Two shelves, one above the other, carry needle-sweeping grippers in a painting machine. One support holds both shelves from the side.
- It stands on a flat base plate and is screwed from below by two M6 screws, 36 apart.
- Each shelf edge is 8 thick and has two M4 threads, 36 apart. The edges' middles lie 154 and 266 above the base plate.
- Sweeping pushes one shelf at a time with up to 40 N, parallel to the shelf edge and 42 in from it.
- Between this stack of shelves and the next there is 36 of free width.
- The sweeping blades reach 220 ahead of the support's middle and must stay in line with the branches within 0.3 mm.
- Paint mist and needles are about.
- Make 80 a year.

I stand a flat bar on edge to the push: 60 wide in that direction, 12 thick and 283 high, milled from 6061.

If 40 N acted at the very top, it would bend by 40 × 283³ / (3 × 69,000 × 216,000) = 0.02 mm. The push also lies 48 beside the bar's middle and twists it by 1,920 × 266 / (26,000 × 30,200) = 0.00065 rad. That moves the blades 0.14 mm sideways, inside the 0.3 allowed.

The 12 thickness suits the foot, where M6 threads run up into the end and keep 3 of metal on each side. It takes a third of the free width. Four plain 4.5 holes at 154 and 266 let the M4 screws pass into the shelf edges, so a whole stack comes off while the bar stays. The bar is powder-coated, with its threads masked.

CAD program (FreeCAD, mm):

```python
"""Upright."""

import FreeCAD as App
import Part
from FreeCAD import Vector

BACK = Vector(0, 1, 0)
DOWN = Vector(0, 0, -1)
BOTH = (-1, 1)
G8, G4 = 9.73, 13.16  # G1/8 and G1/4
PITCH = {3: 0.5, 4: 0.7, 5: 0.8, 6: 1, 8: 1.25, 16: 2, G8: 0.907, G4: 1.337}
CORE = {3: 2.5, 4: 3.3, 5: 4.2, 6: 5, 8: 6.8, 16: 14, G8: 8.8, G4: 11.8}
CLEAR = {3: 3.4, 4: 4.5, 5: 5.5, 6: 6.6, 8: 9}
TAP_DEPTH = {3: 8, 4: 10, 5: 13, 6: 16, 8: 20}
BASE_Z = 120
BASE_H = 500
TOP_Z = BASE_Z + BASE_H
DECK_T = 10
DECK_Z = TOP_Z + DECK_T
STATION_H = 115
COLUMN_BASE = (-72, 23, -62, 98, 12)
UPRIGHT = (60, 283, 12)
UPRIGHT_SCREWS = 36
PRONG_ROWS = (928, 1040)
PRONG_GRIPPER = (50, 80, 26)
SHELF = (-69, 65, 84, 8)


def on_z(spots, z):
    return [Vector(a, b, z) for a, b in spots]


def on_y(spots, y):
    return [Vector(a, y, b) for a, b in spots]


def drill(shape, diameter, depth, spots, out):
    """Holes into the face that looks along out."""
    return shape.cut([Part.makeCylinder(diameter / 2, depth, spot, -out) for spot in spots])


def tap(shape, size, spots, out):
    """Blind tapped holes, drilled three pitches deeper than the thread."""
    depth = TAP_DEPTH[size]
    shape = drill(shape, size, depth, spots, out)
    return drill(shape, CORE[size], depth + 3 * PITCH[size], spots, out)


def pair(distance, middle=(0, 0)):
    return [(middle[0] + s * distance / 2, middle[1]) for s in BOTH]


COLUMN_Z = DECK_Z + STATION_H + COLUMN_BASE[4]
SHELVES_Z = [z - PRONG_GRIPPER[2] / 2 - SHELF[3] for z in PRONG_ROWS]
SHELF_BOLTS = [spot for z in SHELVES_Z for spot in pair(UPRIGHT_SCREWS, (0, z + SHELF[3] / 2 - COLUMN_Z))]

width, height, thick = UPRIGHT
upright = Part.makeBox(width, thick, height, Vector(-width / 2, -thick / 2, 0))
upright = tap(upright, 6, on_z(pair(UPRIGHT_SCREWS), 0), DOWN)
upright = drill(upright, CLEAR[4], thick, on_y(SHELF_BOLTS, thick / 2), BACK)

result = upright
Part.show(result)
```
